A drinking tap's riser takes this nozzle, which forms the jet and also clamps a soft mouthguard. The datum is the seat in the riser: above it is an 11.5 mm bore, 6 mm deep, to be sealed by a 9 x 1.5 mm O-ring; below it an M8 x 0.75 thread runs 8.75 mm before it opens into the waterway; and the guard, with an 11.5 mm hole, fills the height from 6 to 39.6 mm and wants a light squeeze. The flow is 1.5 L/min and the jet must rise 100 to 200 mm, while the guard may be shoved sideways with 200 N up to 52 mm above datum; the yearly need is 3,000, fitted from above with a hand tool.

The nozzle is a long hollow screw, turned from 316 bar. Its shoulder stops on the riser's seat, and the head's underside is then at 38.7 mm, which squeezes the guard by 0.9 mm whatever the fitter's strength. The 15 mm head overlaps the guard's hole by 1.75 mm all round.

A broached socket for a 4 mm key needs no flats outside. It is also the narrowest passage, 14.4 mm², so 1.5 L/min leaves at 1.74 m/s and rises about 150 mm. The 4.8 mm bore below it would reach only 97 mm if it ran right through. How cleanly a hexagon forms the jet is to be tested.

The O-ring's groove is 9.1 mm across, for 20% squeeze. The thread relief is the weak place: 200 N x 52 mm over the shoulder's 5.4 mm radius pulls 1.9 kN through 19.3 mm², about 100 MPa. It needs a proof test.

The model, in FreeCAD:

```python
"""Nozzle."""

import math

import FreeCAD as App
import Part
from FreeCAD import Vector

LEAD, CHAMFER, FINE_CHAMFER, RELIEF_W = 0.4, 0.6, 0.3, 1.5  # lead-ins and thread reliefs
GROOVE_W = 2
GROOVE_DEPTH = 1.2
PLAY = 0.06
FLOOR_H = 33
NOZZLE_HEAD_D, NOZZLE_HEAD_T, NOZZLE_CROWN, JET_D, JET_L = 15, 1, 0.4, 6.2, 3
SHANK_D, SHANK_IN, SHANK_GROOVE_AT, GUARD_SQUEEZE = 11.5, 6, 2.5, 0.3
NOZZLE_M = 8
NOZZLE_THREAD_L = 10.5
NOZZLE_RELIEF_D = 6.9
NOZZLE_BORE_D = 4.8
KEY_AF, KEY_PILOT, KEY_L = 4.05, 4.15, 6  # socket for a 4 mm hexagon key
NOZZLE_NECK = SHANK_IN + FLOOR_H - GUARD_SQUEEZE
NOZZLE_H = NOZZLE_NECK + NOZZLE_HEAD_T + NOZZLE_CROWN


def groove(part, bottom_d, z, width=GROOVE_W):
    """Cuts a ring groove, centred at height z, into the part."""
    return part.cut(make_ring(bottom_d, bottom_d + 10, width).translated(Vector(0, 0, z - width / 2)))


def make_ring(bore, outside, height):
    return Part.makeCylinder(outside / 2, height).cut(Part.makeCylinder(bore / 2, height))


def make_rod(diameter, z, length, chamfer):
    """Makes an upright rod from height z, chamfered at its lower end."""
    r = diameter / 2
    tip = Part.makeCone(r - chamfer, r, chamfer, Vector(0, 0, z))
    return tip.fuse(Part.makeCylinder(r, length - chamfer, Vector(0, 0, z + chamfer)))


shank = make_rod(SHANK_D - PLAY, 0, NOZZLE_NECK, FINE_CHAMFER)
thread = make_rod(NOZZLE_M, -NOZZLE_THREAD_L, NOZZLE_THREAD_L, CHAMFER)
head = Part.makeCylinder(NOZZLE_HEAD_D / 2, NOZZLE_HEAD_T, Vector(0, 0, NOZZLE_NECK))
crown = Part.makeCone(
    NOZZLE_HEAD_D / 2,
    JET_D / 2 + LEAD,
    NOZZLE_CROWN,
    Vector(0, 0, NOZZLE_NECK + NOZZLE_HEAD_T),
)

nozzle = shank.multiFuse([thread, head, crown]).removeSplitter()
nozzle = groove(nozzle, SHANK_D - 2 * GROOVE_DEPTH, SHANK_GROOVE_AT)
nozzle = groove(nozzle, NOZZLE_RELIEF_D, -RELIEF_W / 2, RELIEF_W)

jet = Part.makeCylinder(JET_D / 2, JET_L, Vector(0, 0, NOZZLE_H - JET_L))
countersink = Part.makeCone(
    JET_D / 2,
    JET_D / 2 + FINE_CHAMFER,
    FINE_CHAMFER,
    Vector(0, 0, NOZZLE_H - FINE_CHAMFER),
)
nozzle = nozzle.cut(jet).cut(countersink)
nozzle = nozzle.cut(
    Part.makeCylinder(KEY_PILOT / 2, NOZZLE_THREAD_L + NOZZLE_H, Vector(0, 0, -NOZZLE_THREAD_L))
)
key_r = KEY_AF / 2 / math.cos(math.pi / 6)
corners = [
    Vector(key_r * math.cos(i * math.pi / 3), key_r * math.sin(i * math.pi / 3), NOZZLE_H)
    for i in range(6)
]
key_socket = Part.Face(Part.makePolygon(corners + corners[:1])).extrude(Vector(0, 0, -(JET_L + KEY_L)))
nozzle = nozzle.cut(key_socket)
nozzle = nozzle.cut(
    Part.makeCylinder(
        NOZZLE_BORE_D / 2,
        NOZZLE_THREAD_L + NOZZLE_H - JET_L - KEY_L,
        Vector(0, 0, -NOZZLE_THREAD_L),
    )
)

result = nozzle.removeSplitter()
Part.show(result)
```
